The thigh of a walking machine's leg starts as a fork and goes on as a closed box. This piece joins the two; everything is welded.

Datum: the fork's pin axis, with x along the thigh. Two 20 mm fork cheeks, 120 mm apart inside, end at x = 160 mm and span heights from −45 to +100 mm. The box goes on from the piece's other side: 118 mm wide outside, from −45 to +105 mm high, with 12 mm sides and 10 mm top and bottom.

The pin pulls the fork with 53 kN along the thigh and 20 kN across it, downward. At the end of its stroke, a 73 mm cylinder barrel above the centre line comes down to 109 mm height at x = 160 mm.

Damp air enters the box, which parks sloping 27° up and outward. Six a year.

The cheeks and the box sides do not line up: their middles are 17 mm apart. The plate has to carry that step in bending. Half of 53 kN over 17 mm, spread along 150 mm of height, gives about 80 MPa on average in 15 mm S355, before the box's top and bottom help.

The pull is not even, though. 20 kN at 160 mm, less 53 kN at 27.5 mm below the cheeks' middle, bends the fork with 1.74 kNm. At the top edge of each cheek that raises the pull from 183 to 431 N per mm of height, and the stress in the plate to about 195 MPa. S355 yields at 355 MPa, so 15 mm is still enough against yielding.

But the pull comes back with every step. Beside a fillet weld, plate stands about 70 MPa for two million pulls, and so 195 MPa for only some 90,000. If the leg is to walk further than that, the plate must be 25 mm thick, which brings 195 down to 70 MPa. It then grows toward the box, which starts 10 mm further out. The life of the welds themselves is still to be worked out.

I make it 170 × 160 mm. That leaves 5 mm outside the fork's width and round the box's height for fillet welds.

Its top edge would then be at 110 mm, and the cylinder comes down to 109 mm. A shallow saddle of 60 mm radius takes the edge down 5 mm in the middle, level with the box, and leaves 4 mm of air. Across the saddle's 48 mm the ledge for the top weld runs out, so the end of the box's top plate gets a 5 mm bevel there and is welded flush.

Water collects at this low end of the box, so a 20 mm drain hole sits with its lower edge on the box floor. One laser cut makes the whole outline.

The part in OpenSCAD (millimetres):

```openscad
// Thigh flange.
//
// The origin is the middle of the face that meets the fork, 160 mm along the thigh
// from the pin axis and 30 mm above it. X runs across the thigh, Y up, Z toward the box.

$fn = 96;

WEB_T = 10;
FLANGE_T = 15;
FLANGE_W = 170;
FLANGE_H = 160;
CORNER_R = 5;
SADDLE_R = 60;  // in the flange's top edge, down to the box: clears the lift cylinder at full stroke
BOX_LOW = -45;
BOX_TOP = 105;

module rounded_rectangle(w, h, r) {
    offset(r = r)
        square([w - 2 * r, h - 2 * r], center = true);
}

linear_extrude(height = FLANGE_T)
    difference() {
        rounded_rectangle(FLANGE_W, FLANGE_H, CORNER_R);
        translate([0, (BOX_LOW - BOX_TOP) / 2 + WEB_T + 10])
            circle(d = 20);  // drains the box
        translate([0, (BOX_TOP - BOX_LOW) / 2 + SADDLE_R])
            circle(r = SADDLE_R, $fn = 360);
    }
```
